A brush carriage hangs from two curved rails, and this is the left one. It lets the carriage swing ±10° about a point 6 mm below the floor. That point is the datum: x outward, z up.

- It slides in a plastic groove, radii 76.35 to 91.65 and 5.3 mm wide, that covers ±26.5° from upright. Play of 0.15 mm on every face is wanted.
- It stands against the side of a base plate that spans z 49 to 55. Along z 52 the plate has M2.5 threads at x ±58 and ±67, and 3 mm dowels at x ±62.5 that stand out 3 mm.
- Between x ±52.3 the plate widens under the rail.
- A 5 mm cross rod with an M2.5 end thread meets its inner face at radius 84, 14° inward from upright. It passes through a curved slot, 7 mm wide, in the groove's inner wall.

It carries 70 N upward, on a wet floor without grease. Nine a year.

Taking 0.15 mm off each groove face gives an arch of radii 76.5 and 91.5 mm, 5 mm thick. I mill it from 6061, which holds the arcs accurately. Bare, it is soft and only a fair partner for sliding plastic, but the pressure is low: 70 N on about 82 x 5 mm of the outer arc is 0.17 MPa. Grit from the wet floor will still wear the pair, so the play should be checked in service.

The groove needs an unbroken track to 26.5 + 10 = 36.5° each side. The inner arc runs on to about 43° before it turns down into the feet, so the swing is covered. The feet start at x ±52.5, just clear of the wider part of the base.

Dowels fix the position and four screws only clamp. One dowel has a round hole and the other a slot, so a small error in their spacing does not prevent assembly. Both are blind, 3.3 mm deep.

The cross rod's screw lies within the part of the track that enters the groove. Its hole is therefore countersunk from outside, to keep the head below the sliding face.

The model, in CadQuery:

```python
"""Left rail, in side view from the brief's datum: x outward, y up (the brief's z).

The inner face lies on z = 0, the outer face on z = -5.
"""

from math import cos, radians, sin, sqrt

import cadquery as cq

M2_5, M3, M4 = 2.5, 3, 4
CLEAR = {M2_5: 2.9, M3: 3.4, M4: 4.5}
COUNTERSINK = 5.8
DOWEL_D = 3
SLIP = 0.03
SLOT_ROOM = 0.6
BASE_Z = 49
BASE_T = 6
BASE_MID = BASE_Z + BASE_T / 2
RAIL_R0, RAIL_R1, RAIL_T, RAIL_END_X, RAIL_FOOT_X = 76.5, 91.5, 5, 71.5, 52.5
RAIL_SCREW_X = (-67, -58, 58, 67)
RAIL_DOWEL_X, RAIL_DOWEL_DEPTH = 62.5, 3.3
TRACK_R = (RAIL_R0 + RAIL_R1) / 2
ROD_ANGLE = -14


def polar(radius, angle):
    return (radius * cos(radians(angle)), radius * sin(radians(angle)))


def on_arc(radius, angle):
    """Side view: a point at an angle from upright, outward positive."""
    return polar(radius, 90 - angle)


DOWN = (0, 0, -1)
ROD_AT = on_arc(TRACK_R, ROD_ANGLE)
SIGNS = (-1, 1)

foot, tip = sqrt(RAIL_R0**2 - RAIL_FOOT_X**2), sqrt(RAIL_R1**2 - RAIL_END_X**2)
rail = (
    cq.Workplane("XY")
    .moveTo(-RAIL_FOOT_X, foot)
    .threePointArc((0, RAIL_R0), (RAIL_FOOT_X, foot))
    .lineTo(RAIL_FOOT_X, BASE_Z)
    .lineTo(RAIL_END_X, BASE_Z)
    .lineTo(RAIL_END_X, tip)
    .threePointArc((0, RAIL_R1), (-RAIL_END_X, tip))
    .lineTo(-RAIL_END_X, BASE_Z)
    .lineTo(-RAIL_FOOT_X, BASE_Z)
    .close()
    .extrude(-RAIL_T)
)
for i in SIGNS:
    corner = (i * RAIL_FOOT_X, foot, -RAIL_T / 2)
    rail = rail.edges("|Z").edges(cq.selectors.NearestToPointSelector(corner)).fillet(2.6)

# A hole and a slot, blind from the inner face, for the base plate's dowels.
rail = (
    rail.pushPoints([(RAIL_DOWEL_X, BASE_MID)])
    .circle((DOWEL_D + SLIP) / 2)
    .cutBlind(-RAIL_DOWEL_DEPTH)
    .pushPoints([(-RAIL_DOWEL_X, BASE_MID)])
    .slot2D(SLOT_ROOM + DOWEL_D + SLIP, DOWEL_D + SLIP)
    .cutBlind(-RAIL_DOWEL_DEPTH)
)

rail = rail.pushPoints([(x, BASE_MID) for x in RAIL_SCREW_X]).hole(CLEAR[M2_5])

# The rod's screw is countersunk in the outer face.
outer = cq.Plane(origin=(*ROD_AT, -RAIL_T), xDir=(1, 0, 0), normal=(0, 0, -1))
rail = (
    rail.copyWorkplane(cq.Workplane(outer))
    .pushPoints([(0, 0)])
    .cskHole(CLEAR[M2_5], COUNTERSINK, 90)
)

result = rail
```
